This hollow shaft takes a robot's wrist drive from a gear wheel to a drive tube, at up to 11 N m and 4,400 rpm, in grease. Measured from its rear end, the keyed wheel (25 mm bore) sits at 0 to 10 mm, a 25 × 37 × 7 ball bearing at 144 to 151, and a 25 mm lip seal at 154 to 161. The tube's spline, module 0.5 with 44 teeth, engages the last 20 mm up to 252; its plain mouth starts at 225. Between 13 and 117 the shaft passes through a 30 mm bore that turns separately. A 12 mm shaft runs inside at its own speed, in a 12 × 16 × 10 needle cup at each end, with a 3 mm seal outside the front one. Bearing and seal arrive together in a housing pushed on blind from the spline end. Yearly need: 800.

The torque is small; the fits decide this shaft. I turn it from 42CrMo4 with a 15 mm bore, which clears the inner shaft and leaves a shoulder behind each needle cup. The wheel's seat is ground to 25.01 mm for a press fit. Beyond it the shaft drops to 24.98, so the ball bearing slides on and is held by retaining compound, since nothing can back the shaft once it is in the arm.

The hob needs a neck to run out in, 20.6 mm across. A square shoulder there would catch the bearing and cut the seal's lip, so a 20° cone, 6 mm long, rises from the neck and leads both on. The lip runs at π × 0.025 × 4,400 / 60 = 5.8 m/s, so its track is hardened and ground. The keyway lies over the rear needle cup and leaves 2 mm of wall, the thinnest place.

The part in CadQuery (millimetres):

```python
"""J5 input shaft, along z: its rear end lies at z = 113.1, and the splined end at 365."""

import math
import cadquery as cq

BOND_PLAY = 0.02                        # off a shaft that is set in retaining compound
PRESS = 0.01
KEY_SECTION = {4: (4, 2.5), 6: (6, 3.5), 8: (7, 4), 10: (8, 5)}         # DIN 6885: height, depth in the shaft; hollow shafts take a smaller key


def polar(r, angle):
    return r * math.cos(math.radians(angle)), r * math.sin(math.radians(angle))


def spaced(count, first=0):
    return [first + 360 * k / count for k in range(count)]


SPLINE_MODULE, SPLINE_PLAY, HOB_RUN_OUT = 0.5, 0.02, 8                  # involute splines, centred on their flanks
LARGE_SPLINE = 44                                                       # teeth
PRESSURE_ANGLE = math.radians(20)


def half_tooth(module, teeth, backlash, r):
    """Half the angle that an involute tooth fills at a radius."""
    base = module * teeth / 2 * math.cos(PRESSURE_ANGLE)
    slope = math.acos(min(base / r, 1))
    return math.degrees((math.pi * module / 2 - backlash) / (module * teeth) + math.tan(PRESSURE_ANGLE) - PRESSURE_ANGLE - math.tan(slope) + slope)


def spline_gaps(teeth, z0, z1):
    """The room between the teeth; a tooth stands on +x."""
    pitch = SPLINE_MODULE * teeth / 2
    root, tip = pitch - 1.25 * SPLINE_MODULE, pitch + 1.1 * SPLINE_MODULE
    foot = root + 0.35 * SPLINE_MODULE
    middle = (foot + tip) / 2
    half = lambda r: 180 / teeth - half_tooth(SPLINE_MODULE, teeth, SPLINE_PLAY, r)
    low = half(root) - math.degrees(0.15 * SPLINE_MODULE / root)
    gaps = cq.Workplane("XY", origin=(0, 0, z0 - 0.5))
    for angle in spaced(teeth, 180 / teeth):
        gaps = (
            gaps.moveTo(*polar(root, angle - low))
            .lineTo(*polar(foot, angle - half(foot)))
            .threePointArc(polar(middle, angle - half(middle)), polar(tip, angle - half(tip)))
            .lineTo(*polar(tip + 1, angle))
            .lineTo(*polar(tip, angle + half(tip)))
            .threePointArc(polar(middle, angle + half(middle)), polar(foot, angle + half(foot)))
            .lineTo(*polar(root, angle + low))
            .close()
        )
    return gaps.extrude(z1 - z0 + 1)


SLEEVE_D, NEEDLE, NEEDLE_SEAL = 25, (12, 16, 10), 3
NEEDLE_BORE = 15.985
BORE = 15
J5_ENGAGED = 20
SLEEVE_LEAD = 6                         # 20 degrees: it centres the adapter's bearing, and opens the lip of the seal behind that
J5_WHEEL_X, J5_STUB_END = 113.1, 365

# Diameters: the shaft's tips, and the neck that the hob runs out in
tips, neck = SPLINE_MODULE * (LARGE_SPLINE + 2), SPLINE_MODULE * (LARGE_SPLINE - 2.5) - 0.15
seat, sleeve = SLEEVE_D + PRESS, SLEEVE_D - BOND_PLAY
spline_start = J5_STUB_END - J5_ENGAGED
shoulder = spline_start - HOB_RUN_OUT

outside = [
    (seat / 2, J5_WHEEL_X),
    (seat / 2, J5_WHEEL_X + 11),
    (sleeve / 2, J5_WHEEL_X + 11),
    (sleeve / 2, shoulder - SLEEVE_LEAD),
    (neck / 2, shoulder),
    (neck / 2, spline_start),
    (tips / 2, spline_start),
    (tips / 2, J5_STUB_END),
]
inside = [
    (NEEDLE_BORE / 2, J5_STUB_END),
    (NEEDLE_BORE / 2, J5_STUB_END - NEEDLE[2] - NEEDLE_SEAL),
    (BORE / 2, J5_STUB_END - NEEDLE[2] - NEEDLE_SEAL),
    (BORE / 2, J5_WHEEL_X + NEEDLE[2]),
    (NEEDLE_BORE / 2, J5_WHEEL_X + NEEDLE[2]),
    (NEEDLE_BORE / 2, J5_WHEEL_X),
]

shaft = (
    cq.Workplane("XZ")
    .polyline(outside + inside)
    .close()
    .revolve(360, (0, 0, 0), (0, 1, 0))
    .faces("<Z or >Z")
    .edges()
    .chamfer(0.5)
)

# on the +x side of the shaft
keyway = (
    cq.Workplane("YZ", origin=(SLEEVE_D / 2 - KEY_SECTION[4][1], 0, J5_WHEEL_X + 5))
    .slot2D(8, 4 - PRESS, 90)
    .extrude(5)
)

result = shaft.cut(keyway).cut(spline_gaps(LARGE_SPLINE, spline_start, J5_STUB_END))
```
